Stop the light of three status lamps from leaking into a silver plastic case, where it would make the walls glow.

The lamps sit in a row on a board, under a window 24 x 3.2 mm with round ends. Take the window's centre as datum, y along it. The board's face is 1.5 mm below the cover's ceiling, and the board ends at y=13.5 mm. The window's seat in that ceiling is 26.6 x 5.8 mm, flush with it. Thicker parts of the cover leave a channel 9.8 mm wide, running along y, for this part. The cover is lowered onto the board at assembly and may be lifted for service. The part must take up the tolerance of that gap without bending the board, which spans a battery. 2,000 a year.

Foam takes up the gap's tolerance where a rigid frame would either leave a slit or press on the board. I choose black foam, 2 mm thick, which the 1.5 mm gap squeezes by a quarter.

The outline is 28 x 9.4 mm. It reaches past the window's seat by 0.7 mm at the ends and 1.8 mm at the sides, so it presses on the cover's ceiling all round the joint. It overhangs the board by 0.5 mm at one end. The slot inside is 22 x 3.2 mm: as wide as the window, and 1 mm shorter at each end.

It is die-cut from self-adhesive sheet and stuck to the board, so it stays in place when the cover is lifted.

The part in build123d (millimetres):

```python
"""Light mask."""

from build123d import *

WINDOW_W = 3.2
MASK_L = 28
MASK_W = 9.4
MASK_T = 2
MASK_SLOT_L = 22
BOARD_R = 1

with BuildPart() as mask:
    with BuildSketch():
        RectangleRounded(MASK_W, MASK_L, BOARD_R)
        SlotOverall(MASK_SLOT_L, WINDOW_W, rotation=90, mode=Mode.SUBTRACT)
    extrude(amount=MASK_T)

result = mask.part
```
